Chiller water enters and leaves a magnetizing fixture through its front wall, at two points 36 mm apart. I need the fitting for these points, 80 a year.

Measured inwards from the wall's outer face:
- 0 to 10 mm: laminate, with a 20.5 mm hole that has two flats 17.3 apart, and 3 mm radii where the flats meet the arcs.
- Then an M20x1.5 nut, 5 thick; a 2 mm earth strap; and a second such nut.

Outside, a coupling plug with a G1/4 thread, 9 mm long, screws in against an 18 mm sealing ring 1.5 thick. Inside, a hose fitting with a G1/8 thread, 6 mm long, screws in. Both are tightened with your piece already in the wall, and it must not turn.

Water is at 25 °C and up to 4 bar; design for 6. Do not narrow the hose's 4 mm bore. The fitting can be touched, so it must conduct to the strap; the limit to earth is 0.1 ohm.

It has to conduct, resist water and take three threads, so I turn it from brass C360 bar and nickel-plate it.

A flange 32 mm across and 2 thick covers the hole and gives the sealing ring a flat face. Two of them at 36 mm pitch leave 4 mm between.

Wall, nuts and strap need 10 + 5 + 2 + 5 = 22 mm. The M20 shank is 25 long, which leaves 3 mm, including a 1 mm chamfer to start the nuts. Two milled flats, 17 apart, fit those of the wall with 0.15 mm a side and take the tightening torque. Their corners clear the hole's 3 mm radii by 0.06 mm.

The G1/4 port is 13 mm deep and the G1/8 port 9, both longer than the threads they receive. An 8.8 mm bore joins them, more than twice the hose's. The thinnest wall, between flat and G1/4 thread, is (17 - 13.16) / 2 = 1.9 mm. At 6 bar it sees 0.6 x 13.16 / (2 x 1.9) = 2 MPa.

The model, in FreeCAD:

```python
"""Bulkhead. Z = 0 is the wall's outer face and Z points outwards, so depths into the wall are negative."""

import FreeCAD as App
import Part
from FreeCAD import Vector

G18_D = 9.73
G18_CORE = 8.8
G18_DEPTH = 9
G14_D = 13.16
G14_CORE = 11.8
G14_DEPTH = 13
RUN_OUT = 2.5  # drilled beyond a blind thread
EDGE = 0.5  # edge break
BULKHEAD_D, BULKHEAD_T = 32, 2
BULKHEAD_THREAD = 20
BULKHEAD_L = 25
FLATS = 17


def boss(d, low, high):
    return Part.makeCylinder(d / 2, high - low, Vector(0, 0, low))


flange = boss(BULKHEAD_D, 0, BULKHEAD_T)
rim = [e for e in flange.Edges if abs(e.CenterOfMass.z - BULKHEAD_T) < 1e-6]
flange = flange.makeChamfer(EDGE, rim)

thread = boss(BULKHEAD_THREAD, -BULKHEAD_L, 0)
end = [e for e in thread.Edges if abs(e.CenterOfMass.z + BULKHEAD_L) < 1e-6]
thread = thread.makeChamfer(2 * EDGE, end)
for x in (-1.5 * FLATS, 0.5 * FLATS):
    corner = Vector(x, -BULKHEAD_THREAD / 2, -BULKHEAD_L)
    thread = thread.cut(Part.makeBox(FLATS, BULKHEAD_THREAD, BULKHEAD_L, corner))

part = flange.fuse(thread).removeSplitter()
for hole in (
    boss(G18_CORE, -BULKHEAD_L, BULKHEAD_T),
    # G1/4 port for the coupling plug
    boss(G14_D, BULKHEAD_T - G14_DEPTH, BULKHEAD_T),
    boss(G14_CORE, BULKHEAD_T - G14_DEPTH - RUN_OUT, BULKHEAD_T),
    # G1/8 port for the hose fitting
    boss(G18_D, -BULKHEAD_L, -BULKHEAD_L + G18_DEPTH),
):
    part = part.cut(hole)

result = part.removeSplitter()
Part.show(result)
```
